Along each side of a dryer cabinet's foot, a rail ties an upright rear post to a front post that leans back 8°, and carries one edge of a polypropylene drip pan. At the rail's mid-height, 12.7 mm above the posts' feet, the gap between the posts is 807.5 mm; both posts are 25.4 mm square stainless tube, and the rail is welded to them all round; a light drain trap's cross bar is welded to its inner face, centred 74.25 mm from the rear post. The pan lies on top, held by M5 screws on the rail's centre line 168.25 and 702.25 mm from the rear post, and weighs about 100 N when full, shared by two rails; 300 rails are needed a year.

The rail is 25.4 mm square 304 tube with a 2.1 mm wall, the same section as the posts, so it welds flush. It is sawn square at the rear and at 8° in front. That makes its top 3.6 mm shorter than its underside, and the end lies flat on the leaning post. Only at the rail's sides, where the posts' corners curve away with a radius of 3.2 mm, is there a groove at each end for the weld to fill.

Two 7 mm holes in the top wall take rivet nuts for the pan's M5 screws, as 2.1 mm of wall is less than three threads. They are open while the rail is welded. Air can leave through them although both ends are closed, so no separate vent is drilled.

The load is small. Half of the pan's 100 N, taken at mid-span, gives 50 × 807.5 / 4 = 10,100 N mm, or about 8 MPa. The section is chosen for the joints, not for strength.

CAD program (OpenSCAD, mm):

```openscad
// Base rail. It runs along z from the rear post's face at z = 0 to the front post; its top looks towards -y.

$fn = 96;

DEPTH = 895;
TILT = 8;
REAR_T = 6.35;
FRONT_Z = 16;  // the cabinet's leaning front, ahead of a reference plane parallel to it
TUBE = 25.4;
TUBE_WALL = 2.1;
TUBE_R = 3.2;
POST_FACE = -12;  // front face of the front post, from the same plane
RIVET_NUT = 7;  // hole for an M5 thread
PAN_SCREW_Y = [200, 734];

POST_BACK = FRONT_Z - POST_FACE + TUBE / 2;  // middle of a front upright, behind the front
BASE_RAIL_L = DEPTH - TUBE / 2 * tan(TILT) - (POST_BACK + TUBE / 2) / cos(TILT) - REAR_T - TUBE;
PAN_NUTS = [for (y = PAN_SCREW_Y) y - REAR_T - TUBE];

module rounded_square(width, r) {
    offset(r = r)
        square(width - 2 * r, center = true);
}

// Frame tube along z; start and end are its mitres about x.
module square_tube(length, start = 0, end = 0, width = TUBE) {
    difference() {
        translate([0, 0, -TUBE])
            linear_extrude(height = length + 2 * TUBE)
                difference() {
                    rounded_square(width, TUBE_R);
                    rounded_square(width - 2 * TUBE_WALL, TUBE_R - TUBE_WALL);
                }
        rotate([start, 0, 0])
            translate([0, 0, -TUBE])
                cube([3 * TUBE, 3 * TUBE, 2 * TUBE], center = true);
        translate([0, 0, length])
            rotate([end, 0, 0])
                translate([0, 0, TUBE])
                    cube([3 * TUBE, 3 * TUBE, 2 * TUBE], center = true);
    }
}

difference() {
    square_tube(BASE_RAIL_L, 0, TILT);
    for (z = PAN_NUTS)
        translate([0, 0, z])
            rotate([90, 0, 0])
                cylinder(d = RIVET_NUT, h = TUBE);
}
```
